- Free roller under the toe of a toy robot's foot; two per robot, 200,000 a year.
- Turns on a fixed steel pin, 3 mm thick, whose axis is 8 mm above the floor.
- Side faces of the foot's bosses, 6.4 across round the pin: 7.4 mm each side of the roller's middle.
- Opening in the sole: 16.8 long and 15.2 wide; the sole is 3 mm above the floor.
- Rolls at 0.22 m/s. When the robot turns on the spot, the toe is dragged sideways, and should resist little.
- Worst load: the whole robot, 12 N, tipped onto one toe.
- Hard household floors with dust and hair; no maintenance.

The pin's height gives a 16 mm roller. I make it 14 wide, which leaves 0.4 mm to the boss on each side.

Acetal suits both of its motions. It runs dry on the steel pin, with only 12 / (3 × 2.8) = 1.4 MPa on the straight middle of its bore, and it slides easily over a floor when the toe is dragged sideways. A rubber tyre would grip just then, so there is none. The tread falls by 0.15 mm from the middle to the sides, and its edges are chamfered, so it doesn't dig in.

A solid roller would sink and come out of round. I core it from both sides, which leaves a rim a little under 2 mm thick, a 2 mm web in the middle and a hub 6.2 across. That is symmetrical, so it can't be fitted the wrong way, and a flat parting through the web makes it. The bore is 3.15 over the middle 2.8 mm and opens slightly toward both ends, so that it leaves its two core pins, one in each half of the mould, which meet in the middle.

The model, in build123d:

```python
"""Idler."""

import math
from build123d import *

DRAFT = 0.7
LAND = 2.8                                    # the straight part of a hole; the rest has draft
PIN_PLAY = 0.15
IDLER_D, IDLER_WIDTH, IDLER_PIN = 16, 14, (3, 50)


def tan(degrees):
    return math.tan(math.radians(degrees))


def turned(profile, at=(0, 0)):
    """A profile of (radius, z) revolved about an axis along Z."""
    return Solid.revolve(Face(Wire.make_polygon([(r, 0, z) for r, z in profile])), 360, Axis.Z).rotate(Axis.Z, 37).translate((*at, 0))


def cut(*tools):
    add(list(tools), mode=Mode.SUBTRACT)


def bore(at, d, z0, z1, straight=LAND):
    """A through hole with a lead-in at each end; it is true to size in its middle."""
    (z0, z1), r = sorted((z0, z1)), d / 2
    spare = (z1 - z0 - straight) / 2
    wide, land = (r + spare * tan(DRAFT), [(r, z0 + spare), (r, z1 - spare)]) if spare > 1 else (r, [])
    return turned([(0, z0 - 0.05), (wide + 0.35, z0 - 0.05), (wide, z0 + 0.3), *land, (wide, z1 - 0.3), (wide + 0.35, z1 + 0.05), (0, z1 + 0.05)], at[:2])


r, w = IDLER_D / 2, IDLER_WIDTH / 2
half = [(r - 0.15, w - 0.5), (r - 0.6, w), (r - 1.8, w), (r - 1.95, 1), (3.25, 1), (3.1, w), (0, w)]
with BuildPart() as idler:
    with BuildSketch(Plane.XZ):
        Polygon((r, 0), *half, *((x, -z) for x, z in reversed(half)), align=None)
    revolve()
    cut(bore((0, 0), IDLER_PIN[0] + PIN_PLAY, w, -w))

result = idler.part
```
